In the roof of a reach truck's overhead guard, one beam links a right post, whose inner face is at y −523 mm from the centreline, with a left side beam whose outer face is at y 615. That side beam is a 19 × 89 mm bar of S355 cantilevered forward from x 38, and under falling goods it brings 13.4 kN m of twist before its whole depth yields; only the right post can take this twist, while a 44 mm round post at x −60, y 560 props the left end. A roof plate lies on top at z 2,194, and headroom ends at z 2,080; 200 a year are needed, for use at −25 °C.

Twist governs here, so the section must be closed. An open channel or flat bar of similar weight would turn and let the side beam drop.

I take box section of 76.2 × 101.6 × 4.76 mm in S355. Its wall's midline encloses 6,918 mm², so the shear stress is 13.4 kN m / (2 × 6,918 × 4.76) = 203 MPa. That just stays under the yield value in shear, 355 / √3 = 205 MPa. A wall of 3.2 mm would see about 290 MPa. The round post pushes up 98 mm behind the side beam's root, which adds 3.3 kN m; that post can take this in bending, as its surface starts to yield at 3.1 kN m but its whole section only at 5.2 kN m.

The taller side stands upright, and the beam's underside lies at z 2,092, above the headroom line. Its flat rear face at x −38 gives the round post a straight seat for welding. Two square saw cuts, 1,118 mm apart, finish the tube. It has no holes, which would weaken a wall that is already fully used.

A 19 mm plate of S355, 76 × 102 mm, closes the left end in line with the side beam. An open end is too weak, as the side beam then meets a single 4.76 mm wall. Half of the twist, 6.7 kN m, racks an open section there, and its four corners resist with only 2.0 N m each per mm of length, or 0.8 kN m over the last 100 mm. The plate can take 355 × 19.05 × 101.6² / 4 = 17.5 kN m in its own plane, and hands the twist on to all four walls. It is welded to the tube all round through the full wall, and the side beam is butt-welded to its front edge through the full 19 mm. Its corners are square, so that the side beam has a seat over its whole depth.

The model, in FreeCAD:

```python
"""Cross beam. x and y are the truck's; z = 0 is the beam's top, which lies at z 2,194 in the truck."""

import FreeCAD as App
import Part
from FreeCAD import Vector

T5, T19 = 4.76, 19.05
HALF = 635
SKIN_INSET = 6
SKIN_Y = HALF - SKIN_INSET - T5  # inner face of the sheet round the roof
POST_X, POST_Y, POST_WALL = 76.2, 101.6, 4.76
POST_AT = (0, POST_Y / 2 - SKIN_Y)
BEAM_Y = SKIN_Y - 2 * POST_WALL


def bar(a, b, x0, x1, z0, z1, r=0):
    """A bar along y from a to b, with its long edges rounded to r."""
    box = Part.makeBox(x1 - x0, b - a, z1 - z0, Vector(x0, a, z0))
    if r:
        box = box.makeFillet(r, [e for e in box.Edges if e.BoundBox.YLength > 1])
    return box


beam = bar(POST_AT[1] + POST_Y / 2, BEAM_Y - T19, -POST_X / 2, POST_X / 2, -POST_Y, 0, 2 * POST_WALL)
beam = beam.cut(bar(-HALF, HALF, POST_WALL - POST_X / 2, POST_X / 2 - POST_WALL, POST_WALL - POST_Y, -POST_WALL, POST_WALL))
plate = bar(BEAM_Y - T19, BEAM_Y, -POST_X / 2, POST_X / 2, -POST_Y, 0)  # the end plate, welded on in line with the side beam

result = beam.fuse(plate).removeSplitter()
Part.show(result)
```
